- Closes the dirt basket of a pool robot and carries the handle that lifts it.
- Datum: basket centre in plan; z 0 is the basket's rim.
- Basket: 165 mm high, 236 × 96 mm inside at the rim. A lip round the outside of the rim reaches x ±122.5. At each end, ribs reach out to x ±122.4, with undersides at z −10, for holding the cover.
- The robot's bay round it: 256 × 109 mm, corners of radius 14, its floor at z 6, its edge chamfered by 0.8 mm. The basket must rest on its own seat below, not hang from this floor.
- Handle: two legs, 14 mm wide, that hook under a 2 mm plate at y ±36. Fingers need room beneath it.
- Lift: 25 N.
- Trapped air must escape as the robot sinks.
- Opened by hand at each emptying; wet and chlorinated.
- 30,000 a year.

The cover is opened at every emptying, so its clasps must bend many times: PP does that well, and one moulding then includes them.

Each clasp catches about 1.1 mm under the basket's ribs. To pass the lip of the basket's rim, it bends 1.2 mm. Bending an arm of about 1.9 mm that far, 11 mm below its root, strains it by about 3%. In a lift each clasp holds 12.5 N. A window above each barb lets the mould form it without a slide. Above the barb, the arm's inner face leans 0.5° outward on its way up, so that the steel in the window can leave: the 0.6° draft of the rest of the arm leans the other way, and would be an undercut of 0.1 mm there. The window is 32 mm long, for an arm of 30. One of 20 mm would clear the barb, but beyond its ends, for 5 mm each, the arm's stretched face would meet the plate in a sharp corner, where repeated bending starts cracks. With the long window, the arm's bending passes to the tray's wall, so the wall's foot has a radius of 1.3 mm inside.

The shape is a shallow tray with 2 mm walls. It fills the bay with 0.6 mm all round, and a flange laps the bay's edge by 2.4 mm, 1.6 mm of it over flat floor, to limit leakage. The flange sits at z 7, 1 mm above the floor, so that the basket rests on its own seat. With 0.3 mm of play between barbs and ribs, the basket can settle 1.3 mm before it hangs from the floor. A flange 0.2 mm above the floor would leave it 0.5 mm. That is too little: a PP basket 165 mm high varies by about 0.3%, or 0.5 mm, and the robot's own mouldings add to that. The higher flange lets more water leak by: the narrowest gap is then the 0.6 mm round the tray.

A lip inside the basket's rim centres the cover. A 16 mm deep hollow gives the fingers room under the handle, and two 4 mm holes let air out.

The model is in build123d.

```python
"""Basket cover. Its rim fills the robot's bay, and its flange laps the floor round it, 1 above. The origin is the robot's: the basket's centre lies at y = 129.5, and its rim at z = 187."""

import math
from build123d import *

RIB = 1.5
DRAFT = 0.6
CORNER_R = 1.3
DOWN = (0, 0, -1)
SIDES = (-1, 1)
GUIDE_X = 95
BAY_FLOOR = 193
BAY_Y, BAY_L, BAY_W, BAY_R = 129.5, 256, 109, 14
BASKET = (240, 100)
BASKET_R = 10
BASKET_WALL = 2
BASKET_TOP = 187
BASKET_LIP = 2.5
HANDLE_W = 14
HANDLE_L = 74
CLASP_X, CLASP_W, CLASP_Z, COVER_GAP = BASKET[0] / 2 + BASKET_LIP + 0.2, 30, 177, 0.6
CLASP_WINDOW = (2.3, 32)  # over each barb, for the steel that forms it; longer than the arm, whose stretched face so meets no corner
COVER_LAP, COVER_FLANGE_Z, COVER_FLANGE_T, COVER_VENT_D = 2.4, BAY_FLOOR + 1, 1.5, 4  # the flange stays clear of the floor, so that the basket rests on its own seat


def slope(degrees):
    return math.tan(math.radians(degrees))


def ruled(*wires):
    """A straight loft, whose flat sides are true planes."""
    def trued(face):
        if face.geom_type != GeomType.BSPLINE or not face.is_planar:
            return face
        return Face(Wire.make_polygon([edge @ 0 for edge in face.outer_wire().order_edges()]))
    return Solid(Shell([trued(face) for face in Solid.make_loft(list(wires), ruled=True).faces()]))


def peg(at, way, d, length, draft=DRAFT):
    """A round boss or core pin that narrows along its way."""
    plane = Plane(at, z_dir=way)
    return Solid.make_cone(d / 2, d / 2 - length * slope(draft), length, plane) if draft else Solid.make_cylinder(d / 2, length, plane)


def pad(at, size, z0, z1, r=0, draft=DRAFT, turn=0, plane=Plane.XY):
    """A rectangle of that size at z0, drawn to z1 and narrowing on its way."""
    def level(z, less):
        w, h = size[0] - 2 * less, size[1] - 2 * less
        with BuildSketch() as section:
            RectangleRounded(w, h, r - less) if r else Rectangle(w, h)
        return plane * (Location((*at, z), turn) * section.face().outer_wire())
    return ruled(level(z0, 0), level(z1, abs(z1 - z0) * slope(draft)))


def rib(a, b, z0, z1, thick=RIB, plane=Plane.XY):
    """A rib from a to b, that thick at its tip z1."""
    root = thick + 2 * abs(z1 - z0) * slope(DRAFT)
    return pad(((a[0] + b[0]) / 2, (a[1] + b[1]) / 2), (math.dist(a, b), root), z0, z1, turn=math.degrees(math.atan2(b[1] - a[1], b[0] - a[0])), plane=plane)


def cut(*solids):
    add(list(solids), mode=Mode.SUBTRACT)


def basket_prism(out, z0, z1, draft=DRAFT):
    return pad((0, BAY_Y), (BASKET[0] + 2 * out, BASKET[1] + 2 * out), z0, z1, BASKET_R + out, draft)


top, catch = BASKET_TOP + BASKET_WALL, CLASP_Z - 0.3
bay = lambda out, z0, z1: pad((0, BAY_Y), (BAY_L + 2 * out, BAY_W + 2 * out), z0, z1, BAY_R + out, 1)
room = bay(-COVER_GAP - BASKET_WALL, COVER_FLANGE_Z + COVER_FLANGE_T, top)
room = room.fillet(CORNER_R, room.edges().group_by(Axis.Z)[0])  # rounds the foot of the tray's wall, which takes the clasps' bending
with BuildPart() as cover:
    add([bay(-COVER_GAP, COVER_FLANGE_Z, BASKET_TOP), bay(COVER_LAP, COVER_FLANGE_Z, COVER_FLANGE_Z + COVER_FLANGE_T)])
    cut(room, *(peg((s * GUIDE_X, BAY_Y, top), DOWN, COVER_VENT_D, BASKET_WALL, 0) for s in SIDES))  # air leaves by the two holes
    add(basket_prism(-BASKET_WALL - 0.3, BASKET_TOP, BASKET_TOP - 5.8, 2) - basket_prism(-BASKET_WALL - 2.1, BASKET_TOP + 1, BASKET_TOP - 7, -1))
    for s in SIDES:  # clasps
        add(rib((s * (CLASP_X + 0.95), BAY_Y - CLASP_W / 2), (s * (CLASP_X + 0.95), BAY_Y + CLASP_W / 2), BASKET_TOP, catch - 8, 1.8))
        with BuildSketch(Plane.XZ.offset(-BAY_Y)):
            Polygon(*((s * x, z) for x, z in ((CLASP_X + 0.5, catch), (CLASP_X - 1.4, catch), (CLASP_X - 1.4, catch - 0.8), (CLASP_X + 0.5, catch - 4.5))[::s]), align=None)
        extrude(amount=CLASP_W / 2 - 6, both=True)
        cut(pad((s * (CLASP_X - CLASP_WINDOW[0] / 2), BAY_Y), CLASP_WINDOW, catch, top, draft=-0.5))  # also trims the arm above the barb, so that the steel can leave upward
    add(pad((0, BAY_Y), (78, HANDLE_L - 14), BASKET_TOP, BASKET_TOP - 16, 14, 8))  # room for the fingers
    cut(pad((0, BAY_Y), (74.4, HANDLE_L - 17.6), top, BASKET_TOP - 14, 12.2, 8))
    cut(*(pad((0, BAY_Y + s * (HANDLE_L / 2 - 0.6)), (HANDLE_W + 0.3, 3.8), top, BASKET_TOP, draft=0) for s in SIDES))

result = cover.part
```
